Rain must stay out of a battery cabinet whose door is drawn shut by a quarter-turn lock. Design the seal on the cabinet's rim. Positions are from the centre of the 297 x 397 mm mouth, with the hinge at the left.

- The rim's opening is 264 x 370 mm, with its centre 3 mm to the right.
- The door meets the seal with 1.5 mm sheet edges, which stop 4 mm above the rim. They run at 146 to 147.5 on the right, 196 to 197.5 at top and bottom, and 132 to 133.5 on the left. A second edge on the left, at 146 to 147.5, breaks off at the hinge blocks.
- Two hinge blocks, 12 mm wide and 48 high, stand on the rim against the left wall, centred 111 above and below the middle.
- The door turns about an upright axis 141.5 mm left of the centre and 19 mm above the rim.
- The door is opened daily, at most.
- 120 seals a year.

Thin sheet edges seal best by sinking into something soft, so I choose closed-cell foam, which takes up no water. At 6 mm thick it is pressed down to 4 mm under the edges, a third of its height. That takes up an uneven door without a hard pull on the lock.

It is cut as a single frame, so there are no butt joints at the corners to leak. Laser cutting needs no die for 120 a year.

The frame is 296.8 x 396.8 mm outside, 0.1 mm inside the cabinet's walls, and follows the rim's opening inside. That gives 13.4 mm of width on three sides and 19.4 mm at the hinge. Two notches, 49 mm long, clear the hinge blocks by 0.5 mm. Behind them 7 mm of foam runs on unbroken, and the door's unbroken left edge lands in the middle of it.

The door's swing harms the seal unless the door's outer edges are cut back at the hinge. The corner of the outer left edge lies 6 mm outside the hinge axis and 15 mm below it, so it turns on a radius of 16.2 mm. As the door opens, it dips to 2.8 mm above the rim, presses the foam above and below the hinge blocks to less than half its height and scrapes across it as far as the line where the unbroken edge lands. In time it will tear the foam there. Trimming the seal can't prevent this, as the unbroken edge needs foam on that same line. I therefore ask the door's designer to cut back the edges to the left of the unbroken one, with their ends at top and bottom, by 5 mm. The corner then turns on a radius of 11.7 mm and passes 7.3 mm above the rim, 1.3 mm clear of the foam. A cut of 4 mm would leave only 0.5 mm, which a slightly thick sheet of foam uses up. The unbroken edge keeps its full depth and does the sealing there, so the seal needs no other shape.

The part in build123d (millimetres):

```python
"""Door gasket."""

from build123d import *

SIDES = (-1, 1)
CUT = Mode.SUBTRACT
SHEET = 1.5
CAB_DEEP = 300
CAB_HIGH = 400
CAB_WALL = 130
RIM_W = 15
FOAM_T = 6
RIM_FRONT = 21
KNUCKLE_D = 14
KNUCKLE_L = 48
KNUCKLE_Z = 111
DOOR_AXIS = 149
KNUCKLE_FOOT = DOOR_AXIS - KNUCKLE_D / 2 - CAB_WALL
OPENING_SHIFT = (RIM_FRONT - RIM_W) / 2


def slab(w, h, z0, z1, r=0, spots=((0, 0),), plane=Plane.XY, mode=Mode.ADD):
    with BuildSketch(plane.offset(z0)) as section:
        with Locations(*spots):
            RectangleRounded(w, h, r) if r else Rectangle(w, h)
    extrude(section.sketch, z1 - z0, dir=plane.z_dir, mode=mode)


def door_frame(t):
    with BuildPart() as frame:
        slab(CAB_DEEP - 2 * SHEET - 0.2, CAB_HIGH - 2 * SHEET - 0.2, 0, t, 1)
        slab(CAB_DEEP - RIM_FRONT - RIM_W, CAB_HIGH - 2 * RIM_W, 0, t, 3, [(OPENING_SHIFT, 0)], mode=CUT)
    return frame.part


with BuildPart() as gasket:
    add(door_frame(FOAM_T))
    slab(2 * KNUCKLE_FOOT + 1, KNUCKLE_L + 1, 0, FOAM_T, spots=[(SHEET - CAB_DEEP / 2, s * KNUCKLE_Z) for s in SIDES], mode=CUT)

result = gasket.part
```
